Each wheel drive of a small car hangs from its deck by one of these. From the centre of the face that meets the deck, two M3 × 8 screws come down through 2 mm of deck, 5 mm to either side along the car. The gearbox lies against the outer side; its two M3 × 30 bolts cross the part on the centre line, 3.15 and 20.65 mm down. They also pass through 18.8 mm of gearbox and end in lock nuts 4 mm high. The wheel loads it with 6.7 N upward, 39 mm outboard and 20.5 mm along the car, and 4.0 N sideways at the floor, 44.4 mm down. It must stay 15 mm off the floor. A year's need is 20,000.

A plain block does this job: 16 × 6 × 24 mm, sawn from aluminium flat bar, then faced, drilled and tapped. It needs no tooling of its own, and its threads survive being undone in a way that moulded ones don't.

The bolts set the thickness. 18.8 + 6 + 4 = 28.8 mm, so 1.2 mm of thread shows beyond each nut. The M3 threads run 7.5 mm deep, and the screws use 6. They straddle the upper bolt with 1.9 mm of metal between.

The wheel's moment is 6.7 × 39 + 4.0 × 44.4 = 439 N mm. Across half the thickness, 3 mm, that pulls 73 N on each screw. Lengthways the wheel adds 6.7 × 20.5 / 10 = 14 N to one of them. Both are little for M3 in aluminium. The bolt holes are 3.2 mm, and 1.75 mm remains below the lower one. The block ends 20.4 mm above the floor.

The model, in CadQuery:

```python
"""Motor mount. Hangs under the plate, its top face on z = 0."""

import cadquery as cq

TYRE_D = 65
AXLE_Z = TYRE_D / 2
DECK_T = 2
DECK = 46.4  # the plate's top face
BELLY = DECK - DECK_T
M3_CLEAR = 3.2
BOLT_PITCH = 17.5
MOUNT_W, MOUNT_T, MOUNT_H = 16, 6, 24
MOUNT_PITCH, MOUNT_THREAD, MOUNT_DRILL = 10, 7.5, 9.5
MOUNT_BOLTS_Z = [AXLE_Z - BELLY + k * BOLT_PITCH / 2 for k in (-1, 1)]

mount = (
    cq.Workplane("XY")
    .rect(MOUNT_W, MOUNT_T)
    .extrude(-MOUNT_H)
    .faces(">Z")
    .workplane(origin=(0, 0, 0))
    .rarray(MOUNT_PITCH, 1, 2, 1)
    .hole(3, MOUNT_THREAD)  # M3
    .faces(">Z")
    .workplane(origin=(0, 0, 0))
    .rarray(MOUNT_PITCH, 1, 2, 1)
    .hole(2.5, MOUNT_DRILL)
    .faces("<Y")
    .workplane(origin=(0, 0, 0))
    .pushPoints([(0, z) for z in MOUNT_BOLTS_Z])
    .hole(M3_CLEAR)
)

result = mount
```
